- Seals the space between a fan's metal panel and the cloth end of a bag, so that warm air leaves through the vent and isn't drawn back in.
- Datum: y from the bag's front plane, z from its bottom.
- The gap between panel and cloth is 9 mm. The panel covers y = 16 to 148, z = 38 to 157.
- Fan: a 60 mm square centred at y = 88, z = 74, with its finger guard on this side. The cloth has a 57 mm vent opposite.
- A stop switch with a 19 mm body passes through at y = 112, z = 126, and its button must move freely.
- Connectors stand in a row at y = 28, up to 9 mm to each side.
- The bag's zip reaches back to y = 40. Its two ends leave a gap round the connectors, from z = 84 to 156, which leaks air.
- Air up to about 60 °C. 40 a year.

Air would short-circuit through the zip beside the fan, so the gap round the fan has to be filled. Cloth isn't flat, and foam follows it. The collar is cut from 10 mm sheet; in the 9 mm gap it is squeezed by 1 mm and stays in contact.

Outside it measures 85 x 119 mm, from y = 42 to 127 over the panel's full height. Its front edge lies just behind the zip and 5 mm clear of the connectors.

A 60 mm square window frees the fan's outlet and its guard. The narrowest wall round it is 6 mm, below the fan, where the panel ends.

The switch gets a 20 mm hole, 0.5 mm clear of its body all round; its button moves outside the cloth. This leaves only 5 mm of foam at the rear edge, the weakest place when handling, but 12 mm between hole and fan, where the seal matters.

The model, in build123d:

```python
"""Fan collar. Foam between the fan's panel and the bag's end: the fan blows out through the vent, and draws no air back through the zip's gap.

Drawn flat: x and y here are the bag's y and z, and z points from the panel to the cloth."""

from build123d import *

PANEL_Z = (38, 157)
PANEL_LINE = 28
PANEL_HOLES = dict(stop=(112, 126, 16), charge=(PANEL_LINE, 96, 8), socket=(PANEL_LINE, 117, 8), air=(PANEL_LINE, 140, 12))  # y, z and thread
STOP_CLEAR = 20
FAN_AT = (88, 74)
FAN_SIZE = 60
FAN_COLLAR = (42, 127)
FAN_COLLAR_T = 10

with BuildPart() as collar:
    with BuildSketch():
        with Locations((FAN_COLLAR[0], PANEL_Z[0])):
            RectangleRounded(FAN_COLLAR[1] - FAN_COLLAR[0], PANEL_Z[1] - PANEL_Z[0], 6, align=Align.MIN)
        with Locations(FAN_AT):
            RectangleRounded(FAN_SIZE, FAN_SIZE, 3, mode=Mode.SUBTRACT)
        with Locations(PANEL_HOLES["stop"][:2]):
            Circle(STOP_CLEAR / 2, mode=Mode.SUBTRACT)
    extrude(amount=FAN_COLLAR_T)

result = collar.part
```
